- Covers one rear corner of an indoor robot; there is one on each side.
- Datum: floor under the middle of the drive axle; x to the side, y rearward.
- Battery door: its edge is at x 133.8. Its outside is an arc of radius 560 that reaches y 350 at z 193.4; from there it falls away upward and downward, crowned to a radius of 1,100.
- Side cover: its rear edge is an arc of radius 450 about y −221, z 193.4; there its outside stands at x 240.
- Hatch above: lower edge at z 338; its outside carries on the same crown.
- Gaps between covers: 1.2.
- Held by two magnets on steel brackets that face rearward, at x 160, y 298, z 133.4 and 253.4. Bonded lugs bridge the space to the cover.
- The robot turns on the spot: nothing may stand further than 400 from the datum's axis.
- It gets kicked and brushed by beds. It must come off by hand.
- 720 a year.

Left and right corners look like mirror images, which would mean two forms. The magnets, however, lie 60 mm above and below z 193.4, and the side cover's edge curves about the same height. I therefore let the cover run from z 50 to 336.8, with its middle exactly there. Turned over, one shape fits the other side, and one vacuum form makes all 720.

The material is ABS with a 4 mm finished wall, tough enough for kicks.

In plan the door's 560 mm arc runs into a corner of 130 mm radius and then a side that tapers by 15° and meets the side cover at x 240. The corner's furthest point is about 365 mm from the turning axis. From top to bottom the surface is crowned to a radius of 1,100 mm, to lie flush with the door and the hatch; this also stiffens the sheet.

The straight edges are sawn. The curved front edge is routed to leave its 1.2 mm gap.

The part in CadQuery (millimetres):

```python
"""Rear corner."""

import math
import cadquery as cq

SKIRT_Z = 50
COVER_T = 4
SEAM = 1.2
TAIL_Y, TAIL_R, CORNER_R = 350, 560, 130  # the rear in plan
TAIL_SIDE, TAIL_TAPER, TAIL_CROWN_R = 291, 15, 1100
HATCH_Z = 338
CROWN_Z, SEAM_Y, SEAM_R = (SKIRT_Z + HATCH_Z - SEAM) / 2, 229, 450  # the side covers end in two arcs, widest at CROWN_Z
DOOR_W = 270


def crown(z):
    return (z - CROWN_Z) ** 2 / (2 * TAIL_CROWN_R)


def tail_x(y, inset):
    taper = math.radians(TAIL_TAPER)
    return (TAIL_SIDE - inset - y * math.sin(taper)) / math.cos(taper)


def tail_plan(z, inset):
    inset += crown(z)
    side = tail_x(-360, inset)

    # the corner arc runs from the tapered side to the rear arc, about a centre that every inset shares
    start = math.radians(TAIL_TAPER)
    rear_y = TAIL_Y - TAIL_R
    reach = TAIL_R - CORNER_R
    end = start + math.acos((TAIL_SIDE - CORNER_R - rear_y * math.sin(start)) / reach)
    cx, cy = reach * math.cos(end), rear_y + reach * math.sin(end)
    r = CORNER_R - inset
    (x0, y0), (x1, y1), (x2, y2) = [
        (cx + r * math.cos(a), cy + r * math.sin(a)) for a in (start, (start + end) / 2, end)
    ]

    return (
        cq.Workplane("XY", origin=(0, 0, z))
        .moveTo(-side, -360)
        .lineTo(side, -360)
        .lineTo(x0, y0)
        .threePointArc((x1, y1), (x2, y2))
        .threePointArc((0, TAIL_Y - inset), (-x2, y2))
        .threePointArc((-x1, y1), (-x0, y0))
        .close()
        .val()
    )


def tail(inset=0):
    plans = [tail_plan(CROWN_Z + 100 * step, inset) for step in range(-2, 3)]
    return cq.Workplane(obj=cq.Solid.makeLoft(plans))


def between_seams(grow=0):
    """What the side covers take up, seen along x."""
    tip = math.sqrt((SEAM_R + grow) ** 2 - (SEAM_R - SEAM_Y) ** 2)
    return (
        cq.Workplane("YZ")
        .moveTo(0, CROWN_Z - tip)
        .threePointArc((SEAM_Y + grow, CROWN_Z), (0, CROWN_Z + tip))
        .threePointArc((-SEAM_Y - grow, CROWN_Z), (0, CROWN_Z - tip))
        .close()
    )


left = DOOR_W / 2
right = 300
low = SKIRT_Z
high = HATCH_Z - SEAM

block = cq.Workplane("XY", origin=(left, 150, low)).box(right - left, 250, high - low, centered=False)

cover = (
    tail()
    .intersect(block)
    .cut(tail(COVER_T))
    .cut(between_seams(SEAM).extrude(300, both=True))
)

result = cover
```
